- A ramp that leads dirt from the floor up to a curved metal guide behind a rotating brush.
- Datum: the brush's axis, y to the rear, z up.
- Brush: radius 34, length 520; it sweeps dirt rearward along the floor at z = −34.
- Guide: its face has a radius of 36 about the same axis and ends at y = 26.8, z = −24. Its underside is flat at z = −24, with a groove from y = 31.5 to 34, 3 mm deep.
- Brush and guide hang on links as one unit: the brush rests on the floor, and the unit is free to rise.
- The ramp must not touch the bristles, and must give way to sills and uneven floor.
- Grit, water and detergent.
- Yearly need: 2,000.

The section is the same over the whole width and must bend, so I extrude it in EPDM and saw it to 520 mm, the brush's length.

The tip hangs 1 mm above the floor, low enough to catch coarse dirt without dragging all the time. From there the upper face climbs straight to the lower edge of the guide, so the dirt meets no step. This face passes the brush axis at 35.8 mm and clears the bristles by 1.8 mm.

The underside rises from 1 mm over the floor at the tip to 9 mm at the rear. That leaves room for the lip to bend, but not to swing straight under when a sill pushes it back: it reaches 12.6 mm from the guide's edge, which is only 10 mm above the floor. There it must curl, or lift the brush and guide by about 3 mm, which they are free to do.

A key 2.5 mm wide fills the groove to its full 3 mm depth. It places the lip and gives the glue two side faces to hold on.

The model, in CadQuery:

```python
"""Sweep lip. Here the brush's axis lies at y = -42, z = 54, and the floor at z = 20."""

import math
import cadquery as cq

DECK_Z = 30
ROLLER_Y = 42
ROLLER_Z = 54
ROLLER_L = 520
SHROUD_R = 36
SWEEP_LIP = (-24.5, 21)
SIDE = "YZ"


def shroud_y(z):
    """The face that follows the brush."""
    return math.sqrt(SHROUD_R ** 2 - (z - ROLLER_Z) ** 2) - ROLLER_Y


LIP_KEY = (-10.5, -8, 3)  # the groove for the lip: from y, to y, depth


def sweep_lip_line():
    """A ramp from just above the floor to the shroud, keyed into it."""
    (y, z), (front, rear, deep) = SWEEP_LIP, LIP_KEY
    return [(shroud_y(DECK_Z), DECK_Z), (y, z + 0.5), (y + 1.5, z), (rear, DECK_Z - 1), (rear, DECK_Z + deep), (front, DECK_Z + deep), (front, DECK_Z)]


result = cq.Workplane(SIDE).polyline(sweep_lip_line()).close().extrude(ROLLER_L / 2, both=True)
```
